- A tablet cradle has a sprung slide in a channel of its plastic back plate. This part keeps slide and springs in the channel.
- Datum: the plate's front face and centre; X points along the slide's travel.
- Slide: 38 mm wide, its face 0.1 mm below the plate's. Its lugs, 57 wide, move between X = 30 and 45. The springs end at X = 72, 24 mm to each side.
- The slide also carries a clip, whose foot comes in as far as X = 96.
- Threads in the plate: M3 at X = 25 and 89, 28 mm to each side, for button-head screws 1.65 mm high.
- Foam strips begin 35.5 mm to each side. The tablet lies on them, 4 mm above the plate, and must not touch metal.
- Load: about 10 N outward, when the tablet hangs face down.
- 50 a year.

Only 4 mm lie between plate and tablet, and the screw heads take 1.65 of them. A flat sheet of 1 mm brings the top of the heads to 2.65 mm, which leaves 1.35 mm of air.

The sheet runs from X = 21 to 94, so it covers lugs and springs at both ends of their travel and stops 2 mm short of the clip's foot. At 66 mm wide it bridges the whole channel and leaves 2.5 mm to each foam strip.

Four 3.4 mm holes hold it at the corners. The two outer screws sit close to the end where a tablet hanging face down tries to lift the slide.

5052 sheet is light and needs only a laser cut with 3 mm corners, tumbling and black anodising. The anodised face is also what the slide touches when it lifts, so nothing more is added there.

The part in OpenSCAD (millimetres):

```openscad
// Slide cover.

$fn = 96;

eps = 0.01;

clear_3 = 3.4;
slide_cover = [21, 94, 66]; // start, end, width
slide_cover_t = 1;
slide_cover_screws = [for (x = [25, 89], y = [-28, 28]) [x, y]];
corner_r = 3;

module rounded_rectangle(size, r) {
    offset(r)
        square([size[0] - 2 * r, size[1] - 2 * r], center = true);
}

module cover() {
    start = slide_cover[0];
    end = slide_cover[1];
    width = slide_cover[2];

    difference() {
        translate([(start + end) / 2, 0, 0])
            linear_extrude(slide_cover_t)
                rounded_rectangle([end - start, width], corner_r);
        for (p = slide_cover_screws)
            translate([p[0], p[1], -eps])
                cylinder(d = clear_3, h = slide_cover_t + 2 * eps);
    }
}

cover();
```
